Thirteen stops for sheet metal, 200 mm apart, ride on one bar across a folding machine. The bar rests on two saddles 50 mm deep, with M8 threads at 1128 and 1062 mm to the left of its middle and 1072 and 1138 mm to the right; the stops, 30 mm wide and 0.7 kg each, stand against its front with two M6 threads 16 mm apart, 10 mm above the saddles, and run in channels 36 mm wide with 2 mm of air below them. One stop may be pushed with 500 N, the open clamping beam comes down to 52 mm above the saddles and folded parts must pass between it and the bar, and 60 bars are made a year.

The bar should be low, yet stiff against the sheet's push, so a flat bar lies on its broad side: 50 mm deep, 20 high and 2500 long. That leaves 32 mm under the open beam. Bright S235 needs only to be straightened, sawn, drilled and oiled. As bought it may bow by over 1 mm in each metre, which would put the stops out of line, so it is pressed straight to 0.3 mm over its length, both flat and on edge, before it is drilled.

Two screws at each saddle clamp the ends over a free length of 2134 mm. With its stops the bar weighs 11.3 kg/m. If the ends were held quite square, it would sag w L⁴/(384 E I) = 0.9 mm, and a push of 500 N in the middle would bend it back by F L³/(192 E I) = 0.6 mm. But each saddle rides on a single short carriage, which yields a little. With ends free to turn, the sag would be five times as large, 4.3 mm, and the bend four times, 2.3 mm; the bar lies between. The 2 mm below the stops is therefore not sure to be enough. The gap under the middle stops is measured when the bar is fitted, and any stop with less than 0.5 mm is raised in its wide holes, by up to 1 mm. That is enough for a sag of 2.5 mm. If the bar sags more, equal shims between it and both saddles lift it by the rest, at most about 2 mm, which still leaves 30 mm under the open beam.

The M8 heads sink 9 mm, so nothing stands up in the way of a folded part. For the stops, 26 holes run through from the rear. They are 8 mm wide for M6 screws, which lets each stop shift 1 mm either way to the middle of its channel.

The part in build123d (millimetres):

```python
"""Gauge bar."""

from build123d import *

FRONT = (0, -1, 0)
UP = (0, 0, 1)
DOWN = (0, 0, -1)
CLEAR = {3: 3.4, 4: 4.5, 5: 5.5, 6: 6.6, 8: 9, 10: 11, 12: 13.5, 16: 17.5, 20: 22}
CBORE = {5: 10, 6: 11, 8: 15, 10: 18, 12: 20, 16: 26}
GAUGE_XS, SCREW_OFF, GUIDE_OFF = (1100, -1100), -28, 38
STOP_XS = [200 * k for k in range(-6, 7)]
STOP_SCREWS = (-8, 8)
STOP_HOLE = 8
BAR_L = 2500
BAR_W = 50
BAR_T = 20


def at(point, way=UP, across=None):
    """A place whose z points along way, and whose x along across."""
    return Plane(point, x_dir=across, z_dir=way).location


def both(size):
    return (-size / 2, size / 2)


def block(x, y, z, mode=Mode.ADD):
    with Locations((min(x), min(y), min(z))):
        Box(abs(x[1] - x[0]), abs(y[1] - y[0]), abs(z[1] - z[0]), align=Align.MIN, mode=mode)


def boss(d, places, way, length, mode=Mode.ADD):
    with Locations(*[at(p, way) for p in places]):
        Cylinder(d / 2, length, align=(Align.CENTER, Align.CENTER, Align.MIN), mode=mode)


def drill(d, places, way, depth):
    boss(d, places, way, depth, Mode.SUBTRACT)


def counterbore(screw, places, way, depth, sink):
    drill(CLEAR[screw], places, way, depth)
    drill(CBORE[screw], places, way, sink)


with BuildPart() as p:
    block(both(BAR_L), both(BAR_W), (0, BAR_T))
    counterbore(8, [(x + dx, 0, BAR_T) for x in GAUGE_XS for dx in (SCREW_OFF, GUIDE_OFF)], DOWN, BAR_T, 9)
    drill(STOP_HOLE, [(x + dx, BAR_W / 2, BAR_T / 2) for x in STOP_XS for dx in STOP_SCREWS], FRONT, BAR_W)

result = p.part
```
